This is the body of a robot's elbow joint. The datum is where joint axis z (rear positive) meets the side port's axis x. From the front, a Ø110 reducer seats at z = −31 with twelve M4 on Ø102. A pressed-on plastic ring of 112.3 mm bore sits from −64.5 to −60. The motor's Ø84.8 iron lies from −22.5 to 3.5. A bearing plate, Ø109 with a Ø82 pilot, rests at z = 15 on three M4 on Ø99. Reducer and plate must share an axis within 0.03 mm. The upper arm's flange, Ø110 × 6.5, seats at x = 68 with twelve M5 on Ø97, and a rubber band seals on that rim at Ø114.8. One M2 screw, radial through the rim at x = 70.5 and 97° from +z toward −y, locates the flange. A 5.4 mm harness goes from there to the electronics behind the plate. A Ø121 cap closes the rear on a rim sloped by 15°, at z = 47 on the axis. Brake stops reach 360 N m; IP54; 1,500 a year.

Two crossing cylinders full of seats would waste most of a solid block, so at 1,500 a year I cast this in A356 in a gravity die and machine the seats.

The bores step down from the front: 110 mm for the reducer, 85 for the motor, 82 for the plate's pilot. One chucking turns all three, which is how they keep to 0.03 mm. The barrel is Ø121 to meet the cap. That leaves 5.5 mm of wall round the reducer, only 4 where the arched steps at the front go down to Ø118, and 18 round the motor, where the reducer's M4 threads fit. A thin spigot at the front, 1.4 mm, carries only the plastic ring.

Behind the side face, pockets between 4 mm ribs take out metal between the bolt bosses, with 2° of draft. A 28 mm opening leads into an 18 mm wide way for the harness. A brake stop loads the M5 bolts with 2 × 360 / (12 × 0.0485) = 1,240 N each, far under their preload. A 4 mm blend joins port and barrel.

The model, in FreeCAD:

```python
"""Housing 25."""

import math

import FreeCAD as App
import Part
from FreeCAD import Vector

PITCH = {2: 0.4, 2.5: 0.45, 3: 0.5, 4: 0.7, 5: 0.8, 6: 1}  # ISO metric coarse
WASHER = {3: (6, 0.6), 4: (8, 0.8), 5: (9, 1), 6: (11, 1.6)}  # ISO 10673 type S: outside, thickness
EDGE, SPOT_FACE = 0.4, 0.3  # lead-in chamfer; the flat under a locating screw
CAST_DRAFT = 2


class COUPLING_25:
    d, flange, t = 116, 110, 6.5
    bolt, length, count, r = 5, 16, 12, 48.5
    gap, lock, lock_angle, seat = 6, 2, 97, 114.8


LAND = 1.5  # under each edge of a band


class LARGE:
    plate, screw = 6.5, 4
    rib, corner = 4, 3


PLATE_SCREW_ANGLE = 90
RIM_SLANT = 15
CHEEK_ROUND = 0.6


def side_plane(x):
    """Looks out along x, with its own x axis upwards."""
    return App.Placement(Vector(x, 0, 0), App.Rotation(Vector(1, 0, 1), 180))


class SIZE_25:
    """A joint size, with the heights that follow from its stack."""

    coupling, deck = COUPLING_25, LARGE
    barrel, collar, neck = 121, 118, 112.8
    low, out, side, rim = 60, 70.5, 74.5, 47
    cap_top, brow, blend = 83, 45, 4
    gear, gear_circle, gear_screw, gear_count, gear_length = 110, 102, 4, 12, 35
    flange_t, spline_t, roller_t, brim_t, adapter_t = 8, 10, 21, 3, 4
    stator, stack, winding = 85, 26, 7
    deck_z, room, plate_screw_r = 15, 110, 49.5
    well, channel = 28, 18

    channel_end = coupling.r - 1.4 * coupling.bolt
    face = -out - coupling.t  # the output flange's face
    spigot = out - coupling.gap - low  # under the seam ring
    spline_z = face + flange_t
    roller_z = spline_z + spline_t
    brim_z = roller_z + roller_t
    adapter_z = brim_z + brim_t
    seat_z = adapter_z + adapter_t  # the housing's shoulder
    iron_z = seat_z + 1.5 + winding
    throat = stator - 3  # the bore behind the stator's shoulder, which centres the rear plate
    port = side_plane(side - coupling.t)


def tan(degrees):
    return math.tan(math.radians(degrees))


def polar(r, degrees):
    return Vector(r * math.cos(math.radians(degrees)), r * math.sin(math.radians(degrees)), 0)


def circle_of(r, count, start=None):
    """Evenly spaced points; they straddle the x axis unless a start angle is given."""
    return [polar(r, (180 / count if start is None else start) + n * 360 / count) for n in range(count)]


def above(z):
    return App.Placement(Vector(0, 0, z), App.Rotation())


def below(z):
    return App.Placement(Vector(0, 0, z), App.Rotation(Vector(1, 0, 0), 180))


def placed(shape, plane):
    return shape.transformed(plane.toMatrix())


def drill(body, plane, spots, d, depth):
    """Like holes that start on a plane and run against its normal."""
    return body.cut([placed(Part.makeCylinder(d / 2, depth, Vector(p.x, p.y, -depth)), plane) for p in spots])


def tapped(body, plane, spots, d, grip):
    """Blind threads for screws that go in by grip."""
    depth = round(grip + 1.7 * PITCH[d], 1)
    body = drill(body, plane, spots, d, depth)
    return drill(body, plane, spots, d - PITCH[d], depth + 1.7 * PITCH[d])


def rim_hole(body, c, port):
    """The hole of a coupling's locating screw."""
    spot = polar((c.d + 1) / 2, c.lock_angle)
    turn = App.Rotation(Vector(0, 0, 1), spot)
    plane = port * App.Placement(spot + Vector(0, 0, (c.t - LAND) / 2), turn)
    body = drill(body, plane, [Vector()], c.lock + 0.2, (c.d - c.flange) / 2 + 1)
    return drill(body, plane, [Vector()], 2 * c.lock + 0.5, 0.5 + SPOT_FACE)


def recess(body, c, port):
    """The seat that centres a keyhole flange, and the band's land on its rim."""
    body = body.cut(placed(Part.makeCylinder(c.flange / 2, c.t), port))
    lead_in = Part.makeCone(c.flange / 2 - EDGE, c.flange / 2 + EDGE, 2 * EDGE, Vector(0, 0, c.t - 2 * EDGE))
    body = body.cut(placed(lead_in, port))
    land = ring(c.seat, c.d + 1, LAND + 1).translated(Vector(0, 0, c.t - LAND))
    return body.cut(placed(land, port))


def ring(bore, outside, height):
    return Part.makeCylinder(outside / 2, height).cut(Part.makeCylinder(bore / 2, height))


def barrel_cylinder(s, height):
    """Centred on the origin, with its seam away from the side port."""
    cylinder = Part.makeCylinder(s.barrel / 2, height, Vector(0, 0, -height / 2))
    return cylinder.rotated(Vector(), Vector(0, 0, 1), 180)


def housing_skin(s):
    """Barrel and side port as one body."""
    r, size = s.barrel / 2, s.barrel

    # the arched steps beside the output
    slope = (s.low - s.brow) / (0.7 * r)
    crest, foot = -s.brow + 2 * slope, -s.brow - r * slope
    corners = [(-r - 2, crest), (-r - 2, -s.barrel), (r + 2, -s.barrel), (r + 2, crest), (0, foot), (-r - 2, crest)]
    profile = Part.makePolygon([Vector(-r - 2, y, z) for y, z in corners])
    cheeks = Part.Face(profile).extrude(Vector(2 * (r + 2), 0, 0))
    cheeks = cheeks.cut(Part.makeCylinder(s.collar / 2, 3 * s.barrel, Vector(0, 0, -1.5 * s.barrel)))

    side = placed(Part.makeCylinder(s.coupling.d / 2, s.side), side_plane(0))
    skin = barrel_cylinder(s, 1.6 * s.barrel).fuse(side).removeSplitter()
    skin = skin.makeFillet(s.blend, [e for e in skin.Edges if not isinstance(e.Curve, (Part.Line, Part.Circle))])

    rim_plane = App.Placement(Vector(0, 0, s.rim), App.Rotation(Vector(0, 1, 0), -RIM_SLANT))
    skin = skin.cut(placed(Part.makeBox(2 * size, 2 * size, size, Vector(-size, -size, 0)), rim_plane))
    skin = skin.cut(cheeks)
    arches = [e for e in skin.Edges if isinstance(e.Curve, Part.Ellipse) and e.CenterOfMass.z < 0
              and all(math.hypot(v.X, v.Y) > r - 0.01 for v in e.Vertexes)]
    skin = skin.makeFillet(CHEEK_ROUND * (s.barrel - s.collar) / 2, arches)
    return skin.cut(Part.makeBox(2 * size, 2 * size, size, Vector(-size, -size, -s.low - s.spigot - size)))


def rear_room(s):
    """The drafted room under the cap."""
    return Part.makeCone(s.room / 2, s.room / 2 + s.cap_top * tan(CAST_DRAFT), s.cap_top, Vector(0, 0, s.deck_z))


def on_ray(r, degrees, aside):
    """The point at radius r on a line beside the ray at an angle; aside is positive to its left."""
    along = math.sqrt(r**2 - aside**2)
    return polar(along, degrees) + polar(aside, degrees + 90)


def at_height(y, degrees, aside):
    """The point at height y on a line beside the ray at an angle."""
    a = math.radians(degrees)
    along = (y - aside * math.cos(a)) / math.sin(a)
    return polar(along, degrees) + polar(aside, degrees + 90)


def rounded(centres, walls, r):
    """A wire with corners of radius r about the centres, counterclockwise.

    walls: what follows each corner, as the outward normal of a straight wall,
    or 1 or -1 for the outer or inner arc about the origin.
    """
    def outward(wall, p):
        return wall if isinstance(wall, Vector) else p * (wall / p.Length)

    edges = []
    for n, (here, wall) in enumerate(zip(centres, walls)):
        beyond = centres[(n + 1) % len(centres)]
        a, b = outward(walls[n - 1], here), outward(wall, here)
        start, end, far = here + a * r, here + b * r, beyond + outward(wall, beyond) * r
        edges.append(Part.Arc(start, here + (a + b) * (r / (a + b).Length), end).toShape())
        if isinstance(wall, Vector):
            edges.append(Part.LineSegment(end, far).toShape())
        else:
            middle = end + far
            edges.append(Part.Arc(end, middle * (end.Length / middle.Length), far).toShape())
    return Part.Wire(edges)


def way_outline(s, inset):
    """The round well with the channel that leads out of it."""
    rib = s.deck.rib
    r, w, f = s.well / 2 - inset, s.channel / 2 - inset, rib + inset
    reach = s.channel_end - s.channel / 2
    y = s.channel / 2 + rib
    centre = Vector(math.sqrt((s.well / 2 + rib)**2 - y**2), y, 0)
    toward = centre * (-1 / centre.Length) + Vector(0, -1, 0)
    on_well = centre * (r / centre.Length)
    middle = centre + toward * (f / toward.Length)
    on_channel = Vector(centre.x, w, 0)

    def across(p):
        return Vector(p.x, -p.y, 0)

    return Part.Wire([
        Part.Arc(on_well, Vector(-r, 0, 0), across(on_well)).toShape(),
        Part.Arc(across(on_well), across(middle), across(on_channel)).toShape(),
        Part.LineSegment(across(on_channel), Vector(reach, -w, 0)).toShape(),
        Part.Arc(Vector(reach, -w, 0), Vector(reach + w, 0, 0), Vector(reach, w, 0)).toShape(),
        Part.LineSegment(Vector(reach, w, 0), on_channel).toShape(),
        Part.Arc(on_channel, middle, on_well).toShape(),
    ])


def side_pockets(s):
    """The pockets between the ribs of the side face, and the cable way from its middle into the rear room."""
    c, rib, corner = s.coupling, s.deck.rib, s.deck.corner
    mouth_x = s.side - c.t + 2
    mouth = side_plane(mouth_x)
    step, hoop, outer = 360 / c.count, c.r - 1.8 * c.bolt - rib / 2, c.flange / 2 - rib * 0.75
    half = step / 2

    def cell(angle, low, high, aside):
        """Between two circles and two ribs."""
        first, last = angle - half, angle + half
        aside += corner
        centres = [on_ray(low + corner, first, aside), on_ray(high - corner, first, aside),
                   on_ray(high - corner, last, -aside), on_ray(low + corner, last, -aside)]
        return centres, [polar(1, first - 90), 1, polar(1, last + 90), -1]

    low, high = s.well / 2 + rib, hoop - rib / 2
    cells = [cell(n * step, hoop + rib / 2, outer, 1.3 * c.bolt) for n in range(1, c.count)]
    cells += [cell(n * step, low, high, rib / 2) for n in range(3, c.count - 2)]

    # the cells beside the channel end on a straight wall
    floor, down, aside = s.well / 2 + rib / 4 + corner, Vector(0, -1, 0), rib / 2 + corner
    between = 1.5 * step
    centres, walls = cell(2 * step, low, high, rib / 2)
    beside = [
        ([at_height(floor, between, -aside), on_ray(high - corner, 0, floor), on_ray(high - corner, between, -aside)],
         [down, 1, polar(1, between + 90)]),
        ([on_ray(low + corner, 0, floor), at_height(floor, between, aside)] + centres[1:], [down] + walls),
    ]

    depth = mouth_x - math.sqrt((s.barrel / 2)**2 - outer**2)

    def pocket(centres, walls):
        top = rounded(centres, walls, corner)
        bottom = rounded(centres, walls, corner - depth * tan(CAST_DRAFT))
        return Part.makeLoft([top, bottom.translated(Vector(0, 0, -depth))], True, True)

    pockets = [pocket(*each) for each in cells]
    for each in beside:
        solid = pocket(*each)
        pockets += [solid, solid.mirror(Vector(), Vector(0, 1, 0))]
    pockets = placed(Part.makeCompound(pockets), mouth).cut(barrel_cylinder(s, 2 * s.barrel))

    depth_of_way = mouth_x - (s.stator / 2 + rib + 0.5)
    bottom = way_outline(s, depth_of_way * tan(CAST_DRAFT)).translated(Vector(0, 0, -depth_of_way))
    way = placed(Part.makeLoft([way_outline(s, 0), bottom], True, True), mouth)
    return pockets.Solids + [way]


def housing_bore(s):
    """The seats of reducer, stator and rear plate."""
    end, shoulder = -s.low - s.spigot, s.iron_z + s.stack
    gear, stator, throat = s.gear / 2, s.stator / 2, s.throat / 2
    points = [(0, end), (gear + EDGE, end), (gear, end + EDGE), (gear, s.seat_z), (stator + EDGE, s.seat_z), (stator, s.seat_z + EDGE),
              (stator, shoulder), (throat, shoulder), (throat, s.deck_z + 1), (0, s.deck_z + 1), (0, end)]
    half = Part.Face(Part.makePolygon([Vector(x, 0, z) for x, z in points]))
    return half.revolve(Vector(), Vector(0, 0, 1), 360)


def housing_holes(body, s):
    k, c = s.deck, s.coupling
    body = tapped(body, below(s.seat_z), circle_of(s.gear_circle / 2, s.gear_count), s.gear_screw, s.gear_length - (s.seat_z - s.roller_z - 1))
    body = tapped(body, above(s.deck_z), circle_of(s.plate_screw_r, 3, PLATE_SCREW_ANGLE), k.screw, plate_screw_length(k) - k.plate)
    body = tapped(body, s.port, circle_of(c.r, c.count), c.bolt, c.length - c.t - WASHER[c.bolt][1])
    return rim_hole(body, c, s.port)


def plate_screw_length(k):
    return 4 * k.screw


s = SIZE_25

part = housing_skin(s)
part = part.cut(rear_room(s))
part = part.cut(side_pockets(s))
part = part.cut(housing_bore(s))
part = part.cut(ring(s.neck, s.barrel + 10, s.spigot).translated(Vector(0, 0, -s.low - s.spigot)))  # the seam ring's seat
part = recess(part, s.coupling, s.port)
part = housing_holes(part, s)

result = part
Part.show(result)
```
